- It carries one end of a steel support bar in a generator's oil pot, and fixes it to the pot floor.
- The bar is 25 mm wide and 18 mm high. Its underside must stand 16 mm above the floor, so that oil can flow beneath.
- An M10 x 35 bolt comes down through the bar and a 2 mm washer, on the foot's centre.
- The floor has two M10 tapped holes, 28 mm either side of that centre, on a line square to the bar. Their bolts take 20 mm washers and must be reached with the bar in place.
- Load: about 70 N of weight, plus vibration from a machine at 1,000 rpm.
- Oil at 0 to 80 °C.
- 1,200 a year.

With so little weight to carry, the threads and the bolt spacing size this block. I saw it from 32 x 16 mm mild steel flat, so the stock itself gives the 16 mm of height, and cut it 80 mm long. That leaves 12 mm beyond each floor bolt's axis.

The centre hole is tapped M10 right through. The bar's bolt reaches 35 − 2 − 18 = 15 mm into it: one and a half diameters of thread, with the tip 1 mm short of the floor. No nut has to be held underneath.

The two floor holes are 11 mm, which gives M10 bolts some play over a hand-drilled pattern. Their washers clear the side of the bar by 5.5 mm. The top edges get a 0.8 mm chamfer. Zinc plating finishes it.

The part in FreeCAD (millimetres):

```python
"""Foot."""

import FreeCAD as App
import Part
from FreeCAD import Vector

LEAD_IN = 0.8
FOOT_L, FOOT_W, FOOT_H, FOOT_HOLES = 80, 32, 16, 56
M10 = (10, 16, 6.4, 8.4)
HOLE_M10 = 11

foot = Part.makeBox(FOOT_W, FOOT_L, FOOT_H, Vector(-FOOT_W / 2, -FOOT_L / 2, 0))
top_edges = [e for e in foot.Edges if e.CenterOfMass.z > FOOT_H - 0.001]
foot = foot.makeChamfer(LEAD_IN, top_edges)

holes = [Part.makeCylinder(M10[0] / 2, FOOT_H + 2, Vector(0, 0, -1))]
for y in (-FOOT_HOLES / 2, FOOT_HOLES / 2):
    holes.append(Part.makeCylinder(HOLE_M10 / 2, FOOT_H + 2, Vector(0, y, -1)))  # for M10 bolts into the oil pot
foot = foot.cut(holes)

result = foot
Part.show(result)
```
